- Turns the lance of a washing drone, driven by a servo's pinion.
- Pinion: hardened steel, module 0.8, 18 teeth, 20°, 28.8 mm from the lance's axis, its teeth from z 0.3 to 6.3. The lance must turn at a third of its speed.
- Datum: lance axis, on the hub's side face; z away from the hub.
- Hub: bearing seat of 21 mm, free for 1 mm below the face; M3 threads at 8, ±15.
- A 14.8 mm spacer on the fixed axle passes through the middle.
- A fixed plate stands at z 10.
- Swing: 32° in all. Load: 3 N m in work, 9 N m at the servo's peak.
- Splash water, little grease.
- 100 a year.

The ratio and centre distance fix 54 teeth of module 0.8, a pitch diameter of 43.2 mm. Only 32° are used, but a full wheel is simpler to hob on its bore than a sector.

At 9 N m the tooth force is 9 / 0.0216 = 417 N. The pinion meets 5.7 mm of the 6 mm face, and that bends a tooth with about 220 MPa (form factor 0.41). This is four fifths of the yield of 6061, so I take 7075-T6, with about twice the strength, which is also lighter than steel.

Left bare, the wheel does not stand splash water and little grease: 7075 corrodes, and the hardened pinion wears its flanks. So it is hard anodised, 25 µm thick, before it is fitted. The layer adds about 0.025 mm to the spigot's diameter and to each tooth's thickness, so the spigot is turned to 20.93 mm first, and ends at 20.955 mm; the backlash has room for the rest. A spigot turned to 20.96 mm would end at 20.985 mm, and could jam in a seat that is bored a little under 21 mm to grip its bearing. The program draws the wheel as cut, before the layer.

A spigot 0.9 mm long enters the mouth of the bearing seat and centres the teeth on the lance's axis; it stops 0.1 mm short of the bearing. The 18 mm bore clears the spacer. Two M3 screws hold the wheel, and their heads end 1 mm short of the plate. The teeth are thinned by 0.08 mm for backlash, of which the layer leaves 0.055 mm.

CAD program (CadQuery, mm):

```python
"""Tilt wheel, drawn as cut, before it is hard anodised. z = 0 lies on the hub; its spigot enters the bearing seat."""

import math
import cadquery as cq

TILT_BEARING = (12, 21, 5, 14.9)
MODULE = 0.8
WHEEL_TEETH = 54
GEAR_W = 6
BACKLASH = 0.08
WHEEL_SCREWS = [(8, 15), (8, -15)]
CLEAR = {2.2: 2.5, 2.9: 3.3, 3: 3.4, 4: 4.5}


def gear_outline(plane, teeth, start=0):
    """Involute teeth of 20 degrees; the first is centred at the angle start."""
    pitch = MODULE * teeth / 2
    base, tip, root = pitch * math.cos(math.radians(20)), pitch + MODULE, pitch - 1.25 * MODULE
    unroll = lambda r: math.degrees(math.sqrt(max(r * r / base**2 - 1, 0)) - math.acos(min(base / r, 1)))
    half = lambda r: 90 / teeth - math.degrees(BACKLASH / 2 / pitch) + unroll(pitch) - unroll(r)
    polar = lambda r, a: (r * math.cos(math.radians(a)), r * math.sin(math.radians(a)))
    low = max(base, root)
    mid = (low + tip) / 2
    step = 360 / teeth
    outline = cq.Workplane(plane).moveTo(*polar(root, start - half(low)))
    for k in range(teeth):
        a = start + k * step
        if low > root:
            outline = outline.lineTo(*polar(low, a - half(low)))
        outline = (
            outline.threePointArc(polar(mid, a - half(mid)), polar(tip, a - half(tip)))
            .threePointArc(polar(tip, a), polar(tip, a + half(tip)))
            .threePointArc(polar(mid, a + half(mid)), polar(low, a + half(low)))
        )
        if low > root:
            outline = outline.lineTo(*polar(root, a + half(low)))
        outline = outline.threePointArc(polar(root, a + step / 2), polar(root, a + step - half(low)))
    return outline.close()


wheel = gear_outline("XY", WHEEL_TEETH).extrude(GEAR_W)
# the anodising adds 0.025 to its diameter
spigot = cq.Workplane("XY").circle((TILT_BEARING[1] - 0.07) / 2).extrude(-0.9)
bore = cq.Workplane("XY", origin=(0, 0, -1)).circle(18 / 2).extrude(GEAR_W + 1)
screws = cq.Workplane("XY").pushPoints(WHEEL_SCREWS).circle(CLEAR[3] / 2).extrude(GEAR_W)

result = wheel.union(spigot).cut(bore).cut(screws)
```
